The crawler's drive unit sits above two side beams that carry the wheels. You are designing what joins the three; 120 a year, one each.

Take the centre of the drive unit's flat underside as datum, x across, y along, z up. The underside is 108 mm wide and 268 mm long, with four M6 threads, 10 mm deep, at x = ±22, y = ±40. The beams offer flat seats at z = −26.25, from x = ±52 outward. Each seat is a recess 10 mm deep that ends at x = ±71.1 and y = ±72.1, with 7 mm corners and M8 threads at x = ±62, y = ±60. The beams' screws must be reachable from above with the drive unit in place.

Drive unit and lift weigh about 11 kg. A tether may haul on the unit with 2 kN along y, 29 mm above the datum. The piece is hosed down and stands in sewage.

Between the beams' seats and the drive unit there are 26.25 mm to fill, but only the middle needs the full height. I mill one piece of 6061-T6: a 142 × 144 × 10 mm plate that drops into the beams' recesses with 0.1 mm of play a side, and on it a saddle of 88 × 132 mm, 16.25 mm high.

The saddle stops at x = ±44. The M8 heads at ±62 reach in to 55.5 mm, so they stand free of it beside the drive unit.

The drive unit is held from below by four M6 × 25 screws. Their heads sit in counterbores 7.5 mm deep, so nothing hangs under the plate, and about 6 mm of thread engages. A 2 kN haul puts 500 N of shear on each.

The plate's corners have 8 mm radii, to clear the 7 mm corners of the recesses.

The model, in build123d:

```python
"""Base plate. z is the height above the ground under the wheels; the brief's datum, the drive unit's underside, lies at z = 217.25."""

import math
from functools import cache
from build123d import *

CLEAR = {2: 2.4, 2.5: 2.9, 3: 3.4, 4: 4.5, 5: 5.5, 6: 6.6, 8: 9}  # ISO 273 medium
CAP_HEAD = {2: 3.8, 2.5: 4.5, 3: 5.5, 4: 7, 5: 8.5, 6: 10, 8: 13}  # ISO 4762
MODULE = 1.5
HULL_X = 48
HULL_BOTTOM = -32
BASE_SCREWS = [(x, y) for x in (-22, 22) for y in (-40, 40)]
LEG_ANGLE = 30  # from the vertical
LEG_TEETH = (28, 34, 34, 35)
LEG_STATIONS = [MODULE / 2 * sum(a + b for a, b in zip(LEG_TEETH[:k], LEG_TEETH[1:])) for k in range(4)]
LEG_L = LEG_STATIONS[-1]
BEAM_TOP = 201
BASE_X, BASE_Y, BASE_T = 71, 72, 10
BASE_BOLTS = [(62, -60), (62, 60)]
TYRE_R = 120
AXLE_Z = TYRE_R + LEG_L * math.cos(math.radians(LEG_ANGLE))
LEFT = (1, 0, 0)
REAR = (0, 1, 0)
UP = (0, 0, 1)
DOWN = (0, 0, -1)


def at(x, y, z, way=UP, across=None):
    """A place whose z axis points along way."""
    return Plane((x, y, z), across or (REAR if abs(way[0]) == 1 else LEFT), way).location


def outline(*corners):
    """A face through corners (u, v) or (u, v, radius)."""
    with BuildSketch() as shape:
        Polygon(*[c[:2] for c in corners], align=None)
        for u, v, radius in (c for c in corners if len(c) == 3):
            fillet(shape.vertices().sort_by_distance((u, v, 0))[0], radius)
    return shape.sketch


def rounded(u0, u1, v0, v1, radius=0):
    return outline(*[(*c, radius) if radius else c for c in ((u0, v0), (u1, v0), (u1, v1), (u0, v1))])


def slab(shape, axis, start, end, mode=Mode.ADD):
    """Extrudes a sketch between two stations of an axis; its coordinates are the other two, in their order."""
    plane, sense = {"x": (Plane.YZ, 1), "y": (Plane.XZ, -1), "z": (Plane.XY, 1)}[axis]
    extrude(plane.offset(sense * start) * shape, end - start, dir=plane.z_dir * sense, mode=mode)


@cache
def turned(*rows):
    """A solid about z through rows (diameter, z) or (diameter, z, chamfer)."""
    corners, points = [Vector(row[0] / 2, row[1]) for row in rows], []
    for k, (row, here) in enumerate(zip(rows, corners)):
        beside = (corners[k - 1], corners[(k + 1) % len(rows)])
        points += [here + (p - here).normalized() * row[2] for p in beside] if len(row) == 3 else [here]
    with BuildPart() as body:
        with BuildSketch(Plane.XZ):
            Polygon(*points, align=None)
        revolve(axis=Axis.Z)
    return body.part


def bore(places, *rows):
    """Cuts a hole of rows (diameter, depth) down from each place."""
    tool = turned((0, -rows[0][1]), *[(d, -depth) for d, depth in rows], (0, -rows[-1][1]))
    with Locations(*places):
        add(tool, mode=Mode.SUBTRACT)


def drilled(places, d, depth):
    bore(places, (d, 0), (d, depth))


def counterbored(places, m, head, depth):
    bore(places, (CAP_HEAD[m] + 0.5, 0), (CAP_HEAD[m] + 0.5, head), (CLEAR[m], head), (CLEAR[m], depth))


with BuildPart() as plate:
    slab(rounded(-BASE_X, BASE_X, -BASE_Y, BASE_Y, 8), "z", BEAM_TOP - BASE_T, BEAM_TOP)
    slab(rounded(4 - HULL_X, HULL_X - 4, 6 - BASE_Y, BASE_Y - 6, 8), "z", BEAM_TOP, AXLE_Z + HULL_BOTTOM)  # the drive unit's saddle
    drilled([at(s * x, y, BEAM_TOP) for x, y in BASE_BOLTS for s in (-1, 1)], CLEAR[8], BASE_T)
    counterbored([at(x, y, BEAM_TOP - BASE_T, DOWN) for x, y in BASE_SCREWS], 6, 7.5, 30)

result = plate.part
```
